- Holds a proximity switch that tells the control when a cam has opened the sealing jaws.
- Origin: the vertical camshaft's axis, at the top of the deck below the cam. Sizes in mm.
- Switch: M12 x 1, 48 long, 30 g, held by two nuts 6 thick. It lies level, 68 above the deck, and points at the shaft from behind.
- Cam: its lobes sweep a circle of 51 radius. The switch's tip must stand 2 from them, and be adjustable.
- Deck: 6 mm steel that ends 57 behind the axis, with two M4 threads 46 behind it, 7 to each side.
- Room: frame legs stand 88 to each side of the axis. Behind the deck, at its level, it is free to 80 behind the axis, 20 to each side.
- Dry cabinet, with some vibration from the drive.
- One for each machine, 300 a year.

An angle of 2 mm S235, cut by laser, folded once and zinc plated, carries a 30 g switch easily.

What matters is where the upright stands. The switch's tip is 53 behind the shaft, and a 6 mm nut has to fit between upright and cam. An upright on the deck, whose edge is at 57, would be at most 4 mm from the lobes, too little for the nut. So the foot overhangs the deck's rear edge and the upright stands 69 behind the shaft. That leaves 18 mm to the lobes: 6 for the nut, 10 of switch beyond it, and the 2 mm gap.

The foot still has 19 mm on the deck, where two M4 screws 14 apart keep it from twisting. The bracket is 28 wide, which leaves 7.8 mm of sheet beside the 12.4 hole. The gap is set with the two nuts, so the fold needs no special accuracy.

CAD program (CadQuery, mm):

```python
"""Sensor bracket. Its origin is level with the deck's top, at the upright's rear face, 71 behind the camshaft's axis; x points to the shaft, z up."""

import cadquery as cq

CLEAR = {3: 3.4, 4: 4.5, 5: 5.5, 6: 6.6, 8: 9, 10: 11}
ANGLE_T = 2
POST_BASE = 20
CAM_T = 12
ROLLER_RISE = 2
ARM_H = 40
SEAL_Z = 584
JAW_Z = 320
LOWER_DECK = JAW_Z - ARM_H / 2 - POST_BASE
SENSOR_X = -236
SENSOR_FOOT_X = -211
SENSOR_W = 28
SENSOR_PITCH = 14

CAM_ZS = [z + ARM_H / 2 + ROLLER_RISE for z in (JAW_Z, SEAL_Z)]

height = CAM_ZS[0] + CAM_T / 2 - LOWER_DECK
foot = SENSOR_FOOT_X - SENSOR_X + 8
leg = height + SENSOR_W / 2

# foot, square bend of inner radius ANGLE_T, and leg
bracket = (
    cq.Workplane("XZ")
    .moveTo(2 * ANGLE_T, 0)
    .lineTo(foot, 0)
    .lineTo(foot, ANGLE_T)
    .lineTo(2 * ANGLE_T, ANGLE_T)
    .tangentArcPoint((-ANGLE_T, ANGLE_T))
    .lineTo(ANGLE_T, leg)
    .lineTo(0, leg)
    .lineTo(0, 2 * ANGLE_T)
    .tangentArcPoint((2 * ANGLE_T, -2 * ANGLE_T))
    .close()
    .extrude(SENSOR_W / 2, both=True)
)

foot_holes = (
    cq.Workplane("XY")
    .pushPoints([(SENSOR_FOOT_X - SENSOR_X, y) for y in (-SENSOR_PITCH / 2, SENSOR_PITCH / 2)])
    .circle(CLEAR[4] / 2)
    .extrude(ANGLE_T)
)
sensor_hole = cq.Workplane("YZ").center(0, height).circle(12.4 / 2).extrude(ANGLE_T)  # sensor M12

result = bracket.cut(foot_holes).cut(sensor_hole)
```
